- Carries the outer slide of a large drawer in a media cabinet, between the front and rear posts of an end.
- Datum: midway between the posts, on their inner faces, at the slide's centreline.
- Posts are 354 mm apart. Each has a mortise 8.2 mm thick, 37.2 mm high and 22.5 mm deep, centred on the slide's height and 11 mm outward of the datum face.
- The slide is 45 mm high and must lie flush with the posts' inner faces. Its 4 mm screws enter 11.8 mm, at 134.5 and 6.5 mm ahead of the datum and 121.5 mm behind it.
- An end panel stands 36 mm outward of the datum face.
- A 5 kg drawer with 20 kg in it hangs on two slides. Fully open, its weight acts about 240 mm ahead of the front screw.
- Hidden, indoors. 1,200 a year, for left and right ends.

Each slide takes half of 25 kg, or 123 N. With the drawer open, the front screw presses down with about 238 N and the rear one lifts with 115 N. In a 22 x 45 mm maple bar the bending stress is only about 1 MPa, so the slide sets the section: 45 mm gives its back full support.

The bar is sawn and tenoned with a disc cutter. Its 8 mm tenons are central in the 22 mm thickness, which brings one face flush with the posts. They are 37 mm high and 22 mm long, so the shoulders, not the tenon ends, set the 354 mm length.

The three 2.8 mm pilot holes go right through. The same bearer can therefore show either face to the drawer, and one part serves both ends of the cabinet. It stays unstained, since nobody sees it.

The part in FreeCAD (millimetres):

```python
"""Slide bearer; x runs from front to rear.

The origin is in the middle of the underside, 11 mm outward of the brief's datum and 22.5 mm below it.
"""

import FreeCAD as App
import Part
from FreeCAD import Vector

DEPTH = 450
POST, FRAME_T = 48, 22
EASE = 1.5  # radius on the long edges of moulded stock
BEARER_H = 45
END_SPAN = DEPTH - 2 * POST
PILOT = 2.8
TENON = 8
REACH = 22
SHOULDER = 4
LIP_T = 10
FRONT_T = 20
BOX_D = 400
BOX_T = 15
CASE_HOLES, BOX_HOLES = (67, 195, 323), (35, 179, 323)  # from the slide's front end
BOX_Y, SIDE_L = FRONT_T - LIP_T, BOX_D - BOX_T
BOX_MIDDLE = BOX_Y + SIDE_L / 2
SLIDE_Y = BOX_MIDDLE - BOX_HOLES[1]  # just behind the front frame
SLIDE_CASE_Y = [SLIDE_Y + y for y in CASE_HOLES]


def stick(length, thick, high):
    """Moulded stock along x, with eased edges."""
    stock = Part.makeBox(length, thick, high, Vector(-length / 2, -thick / 2, 0))
    long_edges = [e for e in stock.Edges if e.BoundBox.XLength > length / 2]
    return stock.makeFillet(EASE, long_edges)


def rail(length, thick, high, tenon, reach, shoulder):
    """A rail along x with a tenon at each end; either face may be the inside."""
    tenons = Part.makeBox(
        length + 2 * reach,
        tenon,
        high - 2 * shoulder,
        Vector(-length / 2 - reach, -tenon / 2, shoulder),
    )
    return stick(length, thick, high).fuse(tenons).removeSplitter()


holes = [
    Part.makeCylinder(
        PILOT / 2, FRAME_T, Vector(y - DEPTH / 2, 0, BEARER_H / 2), Vector(0, way, 0)
    )
    for y in SLIDE_CASE_Y
    for way in (-1, 1)
]

result = rail(END_SPAN, FRAME_T, BEARER_H, TENON, REACH, SHOULDER).cut(holes)
Part.show(result)
```
